Screwed on top of a robot's 5.4 kg sweeping module, this carrier guides it up and down between two rails, whose inner faces are 139 mm either side of the middle. From the lift screw's axis and the module's top, four 16 mm track rollers on M6 studs run in slots of the rails 114 behind, 28 below and 42 above, with 1.2 mm glide strips between; M5 screws come from below at ±115 (2 ahead and 74 behind) and, for the hanging studs, at ±28, and the lift screw's 12 mm collar dips through the middle. A 46 mm hose cuff stands at 62 left, 35 behind, a screw head at 70 right, 77 behind, and a motor from 102 left outward, 15 to 57 behind, leaves 4.3 mm of height; it is damp, and we need 3,000 a year.

The rails offer their slots well behind the module, so the carrier has to reach back to them. It is a plate with a cheek folded up at each side. Each cheek runs rearward and ends in an upright head, 24 mm wide and 94 high, that carries both rollers, 70 mm apart. Behind the plate's rear edge the head can also reach down to the lower roller.

The sheet is 4 mm stainless 304, laser-cut and folded. The motor leaves no room for more, and 4 mm still gives the M5 and M6 threads a hold without nuts. The cheeks' outer faces stand 1.5 mm off the rails, room for the glide strips.

A notch on the left clears the hose cuff, and the right side is its mirror image. That leaves a middle arm for the hanging studs, with a 16 mm hole for the lift screw, and two outer arms for the front screws.

The model, in build123d:

```python
"""Sweep carrier, drawn where it stands in the robot: +x is left, -y ahead, and z counts up from the floor.
The lift screw's axis is at x = 0, y = -94, and the module's top at z = 90."""

import math
from build123d import *

SIDES = (1, -1)
CLEAR = {3: 3.4, 4: 4.5, 5: 5.5, 6: 6.6}  # clearance holes; a tapped hole is drawn at its major diameter
DRY_D = 60
WET_D = 80
DRY_YS = (-143, -78)
WET_Y = 205
WEB_Z = 90
MODULES = {  # frame and hood from y to y, rollers (y, z), y of the lift and of the motor, y of the hand screws, teeth of the large pulley,
    # the drive cover (y to y, z of its ears, depth), y of the track, the carrier's cheeks from y to y, and the carrier's screws on the left
    "sweep": dict(frame=(-178, -6), hood=(-178, -4), rollers=tuple((y, DRY_D / 2) for y in DRY_YS), lift=-94, motor=-58, knobs=(-170, -52), teeth=36, cover=(-164, -35, 40, 27),
                  track=20, cheek=(-34, -6), screws=((115, -20), (115, -96))),
    "scrub": dict(frame=(160.5, 249.5), hood=(160.5, 249.5), rollers=((WET_Y, WET_D / 2),), lift=214, motor=218, knobs=(168.5, 241.5), teeth=54, cover=(174, 241, 62, 19),
                  track=139, cheek=(162, 192), screws=((120, 174), (88, 206), (28, 238)))}
HOOD_XS = (-160, -70, 160)
CARRIER_T = 4
CHEEK_X = 137.5
CHEEK_W = 24
TRACK_ZS = (62, 132)
STUD_X = 28


def point(axis, u, v, w):
    """(u, v) are (y, z) across X, (x, z) across Y and (x, y) across Z; w lies along the axis."""
    return Vector({"X": (w, u, v), "Y": (u, w, v), "Z": (u, v, w)}[axis])


def outline(axis, corners, w=0):
    """A closed wire through (u, v) or (u, v, radius)."""
    spots, runs, edges = [point(axis, *c[:2], w) for c in corners], [], []
    for k, (p, c) in enumerate(zip(spots, corners)):
        r = c[2] if len(c) > 2 else 0
        a, b = (spots[k - 1] - p).normalized(), (spots[(k + 1) % len(spots)] - p).normalized()
        half = math.radians(a.get_angle(b)) / 2
        runs.append((p + a * (r / math.tan(half)), p + (a + b).normalized() * (r / math.sin(half) - r), p + b * (r / math.tan(half))) if r else (p,))
    for run, following in zip(runs, runs[1:] + runs[:1]):
        if len(run) > 1:
            edges.append(Edge.make_three_point_arc(*run))
        if (run[-1] - following[0]).length > 1e-6:
            edges.append(Edge.make_line(run[-1], following[0]))
    return Wire(edges)


def prism(axis, corners, start, end, draft=0):
    """The outline lies at start; with draft it narrows toward end."""
    face, way = Face(outline(axis, corners, start)), point(axis, 0, 0, end - start)
    if not draft:
        return Solid.extrude(face, way)
    return Solid.extrude_taper(face if face.normal_at().dot(way) > 0 else -face, way, draft)


def peg(axis, at, d, start, end, draft=0):
    """A round bar that is d across at start."""
    plane, length = Plane(point(axis, *at, start), z_dir=point(axis, 0, 0, end - start)), abs(end - start)
    return Solid.make_cone(d / 2, d / 2 - length * math.tan(math.radians(draft)), length, plane) if draft else Solid.make_cylinder(d / 2, length, plane)


def pegs(axis, spots, d, start, end, draft=0):
    return [peg(axis, at, d, start, end, draft) for at in spots]


def holes(axis, spots, d, start, end):
    add(pegs(axis, spots, d, start, end), mode=Mode.SUBTRACT)


def fold(axis, path, t, start, end, radius=None):
    """Sheet t thick whose middle follows path across the axis, bent at an inner radius of t."""
    spots, r = [Vector(p) for p in path], radius or t
    ways = [(b - a).normalized() for a, b in zip(spots, spots[1:])]
    faces = []
    for side in SIDES:
        faces.append([])
        for p, a, b in zip(spots, ways[:1] + ways, ways + ways[-1:]):
            q, turn = p + Vector(-a.Y - b.Y, a.X + b.X) * (side * t / 2 / (1 + a.dot(b))), a.cross(b).Z * side
            faces[-1].append((q.X, q.Y, 0 if abs(turn) < 1e-9 else r if turn > 0 else r + t))
    return prism(axis, faces[0] + faces[1][::-1], start, end)


CARRIER_TOP = WEB_Z + CARRIER_T


def hood_screws(module):
    y0, y1 = MODULES[module]["hood"]
    return [(x, y) for x in HOOD_XS for y in (y0 + 13, y1 - 13)]


def carrier_screws(module):
    return [(s * x, y) for s in SIDES for x, y in MODULES[module]["screws"]]


def stud_spots(module):
    return [(s * STUD_X, MODULES[module]["lift"]) for s in SIDES]


def carrier(module, plan):
    """A plate on the module's web, with a cheek beside each rail. plan: its left half."""
    m, t, through = MODULES[module], CARRIER_T, (WEB_Z, CARRIER_TOP)
    (y0, y1), track, low, top = m["cheek"], m["track"], TRACK_ZS[0] - CHEEK_W / 2, TRACK_ZS[1] + CHEEK_W / 2
    near, far, out = (y1, y0, 1) if track > y1 else (y0, y1, -1)
    inner, outer, root = track - out * CHEEK_W / 2, track + out * CHEEK_W / 2, WEB_Z + 2 * t
    add(prism("Z", plan + [(-c[0], *c[1:]) for c in plan[::-1]], *through))
    for s in SIDES:
        cheek = s * (CHEEK_X - t), s * CHEEK_X
        add(fold("Y", [(s * (CHEEK_X - 3 * t), WEB_Z + t / 2), (s * (CHEEK_X - t / 2), WEB_Z + t / 2), (s * (CHEEK_X - t / 2), root + 1)], t, y0, y1))
        add(prism("X", [(far, root), (inner, root, 4), (inner, low, 11), (outer, low, 11), (outer, top, 11), (inner, top, 11), (far, root + 16, 6)], *cheek))
        holes("X", [(track, z) for z in TRACK_ZS], 6, *cheek)
    holes("Z", carrier_screws(module), 5, *through)
    holes("Z", stud_spots(module), CLEAR[5], *through)
    holes("Z", [(0, m["lift"])], 16, *through)  # clear of the lead screw
    return through


(y0, y1), edge = MODULES["sweep"]["cheek"], CHEEK_X - 2 * CARRIER_T
with BuildPart() as part:
    through = carrier("sweep", [(36, -107, 6), (36, y0, 6), (102, y0, 6), (102, -107, 6), (edge, -107, 6), (edge, y1)])
    holes("Z", [spot for spot in hood_screws("sweep") if abs(spot[0]) < edge and spot[1] > y0], 10, *through)

result = part.part
```
